Please design the cover for the port access opening in the bow of a free-flooding underwater vehicle. Behind it lies a cable plug that the crew must reach with hand tools.

Datum: the middle of the pocket's flat floor, 990 mm from the hull's vertical axis and level with its middle plane; x aft, y up.
- The pocket is an oval, 420 × 270 mm, with 100 mm end radii.
- M8 threads in its floor: (-135, 25), (45, -62) and (34, 119).
- A 160 mm hand hole through its floor at (115, 0), which also lets the sea in behind the cover.
- The outside must carry on the hull's shape: a knuckle of 320 mm radius, centred 799 mm from the axis and 86 mm below the middle plane, mirrored below.
- Between 97 mm above and below the middle plane the hull is cut back to about 1,063 mm from the axis. A rubber facing is bonded there and takes the knocks.

Sea water on both sides, no pressure difference. Four a year.

The outside is curved two ways and stepped for the facing, which suits a sand casting in A356; four a year won't pay for a die.

- **Outline:** 1.5 mm smaller than the pocket all round, with 1.2 degrees of draft, so it lifts out despite paint and salt.
- **Section:** with the sea on both sides it needs no solid body. It is hollow from the back, with skin and rim about 7 mm thick, so only the screw bosses are heavy: 52 mm across and solid for 22 mm, each needs a chill or a feeder against shrinkage. The rim sits on the pocket's floor.
- **Screws:** three bosses run from the floor to the skin. Each has a 9 mm hole and a screw seat 22 mm above the back, in a 40 mm recess, so no head stands out to catch a line. A short screw then clamps solid metal.
- **Top screw:** it lies so near the edge that its recess opens through the rim. The 9 mm hole keeps more than 7 mm of metal outside it.

The model, in build123d:

```python
"""Port hatch."""

import math
from build123d import *

CLEAR = {3: 3.4, 4: 4.5, 5: 5.5, 6: 6.6, 8: 9, 10: 11, 12: 13.5, 16: 17.5, 20: 21, 24: 25, 30: 31}


def sin(a):
    return math.sin(math.radians(a))


def cos(a):
    return math.cos(math.radians(a))


def tan(a):
    return math.tan(math.radians(a))


def bore(spots, d, depth, plane=Plane.XY, above=3):
    """Flat-bottomed or through holes, sunk into the plane."""
    return [plane * Pos(*spot, -depth) * Solid.make_cylinder(d / 2, depth + above) for spot in spots]


def top(z):
    return Plane.XY.offset(z)


def radial(azimuth, r, z=0, rise=0):
    """A plane at radius r that looks outward, and upward by rise; its x runs round the axis."""
    return Plane((r * cos(azimuth), r * sin(azimuth), z), x_dir=(-sin(azimuth), cos(azimuth), 0), z_dir=(cos(azimuth) * cos(rise), sin(azimuth) * cos(rise), sin(rise)))


def boss(x, y, r, z0, z1, draft=2):
    """A cast boss with its free face, of radius r, at z1."""
    way = (0, 0, 1 if z1 > z0 else -1)
    return Solid.make_cone(r + abs(z1 - z0) * tan(draft), r, abs(z1 - z0), Plane((x, y, z0), z_dir=way))


CROWN_R, CROWN_Z = 2550, 382
KNUCKLE_R, KNUCKLE_A = 320, 21
BAND_R = 1062
BAND_Z = 97
RIM_T = 14
HATCH_W = 210
HATCH_H = 135
HATCH_END = 100
HATCH_FLOOR = 990
HATCH_SCREWS = [(-135, 25), (45, -62), (34, 119)]  # aft along the rim, and up
CROWN_C = (0, CROWN_Z - CROWN_R)
KNUCKLE_C = ((CROWN_R - KNUCKLE_R) * sin(KNUCKLE_A), CROWN_C[1] + (CROWN_R - KNUCKLE_R) * cos(KNUCKLE_A))


def on_knuckle(a, inset=0):
    return (KNUCKLE_C[0] + (KNUCKLE_R - inset) * sin(a), KNUCKLE_C[1] + (KNUCKLE_R - inset) * cos(a))


def knuckle_angle(z, inset=0):
    return math.degrees(math.acos((z - KNUCKLE_C[1]) / (KNUCKLE_R - inset)))


def hatch_spot(side, aft, up):
    return (-side * aft, up)


def four_arcs(long, short, end):
    """An oval with these half axes and end radius."""
    hub = long - end
    lean = math.degrees(math.atan2((hub**2 + short**2 - end**2) / (2 * (short - end)) - short, hub))
    u, v = hub + end * cos(lean), end * sin(lean)
    marks = [(u, -v), (long, 0), (u, v), (0, short), (-u, v), (-long, 0), (-u, -v), (0, -short), (u, -v)]
    return Wire([Edge.make_three_point_arc(*marks[k:k + 3]) for k in (0, 2, 4, 6)])


def oval(grow=0):
    """The pocket's outline, larger all round by grow."""
    return Face(four_arcs(HATCH_W + grow, HATCH_H + grow, HATCH_END + grow))


BUMPER_GAP = 1.5
HATCH_RECESS, HATCH_SEAT = 40, 22  # the screws' counterbores, and their floor above the hatch's back


def hatch_form(inset):
    """The hull's rim round the hatch: knuckle above and below, the facing's rebate between."""
    lean = knuckle_angle(BAND_Z, inset)
    with BuildPart() as rim:
        with BuildSketch(Plane.XZ.rotated((0, 0, -16))):
            with BuildLine():
                half = [on_knuckle(36, inset), on_knuckle(lean - 2, inset)]
                if inset:
                    half.append((BAND_R + 2 - inset, 60))
                    Polyline(*half, *[(r, -z) for r, z in half[::-1]], close=True)
                else:
                    half = [on_knuckle(36), on_knuckle(knuckle_angle(BAND_Z + 1)), (BAND_R - 0.2, BAND_Z + 1), (BAND_R + 2.5, RIM_T)]
                    for k in (-1, 1):
                        ThreePointArc(*[(r, k * z) for r, z in (half[0], on_knuckle(45), half[1])])
                    Polyline(*half[1:], *[(r, -z) for r, z in half[:0:-1]])
                    Line(half[0], (half[0][0], -half[0][1]))
            make_face()
        revolve(axis=Axis.Z, revolution_arc=32)
    return Location(radial(0, HATCH_FLOOR)).inverse() * rim.part


def hatch_spots(side):
    return [hatch_spot(side, *screw) for screw in HATCH_SCREWS]


def hatch_body():
    with BuildPart() as body:
        extrude(oval(-BUMPER_GAP), 100, taper=1.2)
        add(hatch_form(0), mode=Mode.INTERSECT)
    return body.part


def hatch_room(side):
    with BuildPart() as room:
        extrude(Pos(0, 0, -20) * oval(-BUMPER_GAP - 6.5), 120, taper=1.5)
        add(hatch_form(7), mode=Mode.INTERSECT)
        add([boss(u, v, HATCH_RECESS / 2 + 6, 90, 0) for u, v in hatch_spots(side)], mode=Mode.SUBTRACT)
    return room.part


side = -1

with BuildPart() as hatch:
    add(hatch_body())
    add(hatch_room(side), mode=Mode.SUBTRACT)
    add(bore(hatch_spots(side), CLEAR[8], HATCH_SEAT + 1, top(HATCH_SEAT)) + bore(hatch_spots(side), HATCH_RECESS, 0, top(HATCH_SEAT), 90), mode=Mode.SUBTRACT)

result = hatch.part
```
